This part sits between the two halves of a prosthetic hand's wrist and gives the joint its drag, so that the hand stays where the wearer turns it. All sizes are from the wrist axis. On one side is the hand's flat flange, 49 mm across. On the other is the forearm shell's face, 45 mm across, with a 3.4 mm wide arc groove at 19.2 mm radius. A 3 mm stop pin, fixed in the flange at that radius, crosses the joint into the groove. A bush flange, 17 mm across and 0.4 mm thick, stands on the shell's face and must not touch the hand's flange. A spring presses the faces together with 765 N. The joint must resist 2.0 N m, turn smoothly by hand through 155 degrees each way, and live with sweat. We need 1,200 a year.

The joint needs steady drag without the two faces wearing each other, so a flat acetal ring goes between them. It is cut by laser from 0.5 mm sheet, which needs no tool.

The thickness follows from the bush flange: 0.5 mm keeps that 0.4 mm flange 0.1 mm clear of the hand, so the ring carries the whole thrust. The outside is 44 mm, just inside the shell's edge, because a large radius gives more torque for the same spring. The bore of 17.4 mm clears the bush flange.

With the groove taken out, the mean contact radius is about 15 mm. Holding 2.0 N m then asks a friction of 2.0 / (765 × 0.015) = 0.17, which is to be confirmed on the built joint.

A 3.4 mm hole at 19.2 mm radius lets the stop pin through. The pin also keeps the ring still on the hand's side, so the sliding happens against the shell.

The part in build123d (millimetres):

```python
"""Friction washer."""

import math
from build123d import *

def polar(radius, angle, centre=(0, 0)):
    return centre[0] + radius * math.cos(math.radians(angle)), centre[1] + radius * math.sin(math.radians(angle))


LEAD_IN = 0.3
SHELL_D = 45
THRUST = 0.5
WRIST_BUSH_FLANGE_D = 17
STOP_R = 19.2
STOP_ANGLE = 75
STOP_GROOVE = 3.4


def drilled(holes):
    """Circles for holes (x, y, diameter)."""
    with BuildSketch() as sketch:
        for x, y, diameter in holes:
            with Locations((x, y)):
                Circle(diameter / 2)
    return sketch.sketch


outline = drilled([(0, 0, SHELL_D - 1)])
holes = [(0, 0, WRIST_BUSH_FLANGE_D + 0.4), (*polar(STOP_R, STOP_ANGLE), STOP_GROOVE)]
thickness = THRUST
fits = ()
mouth = -1

with BuildPart() as part:
    extrude(outline, thickness, dir=(0, 0, 1))
    if holes:
        extrude(drilled(holes), thickness, dir=(0, 0, 1), mode=Mode.SUBTRACT)
    for x, y, diameter in fits:
        with Locations(Plane(origin=(x, y, thickness * (mouth > 0)), z_dir=(0, 0, mouth))):
            CounterSinkHole(diameter / 2, diameter / 2 + LEAD_IN, thickness, 90)

result = part.part
```
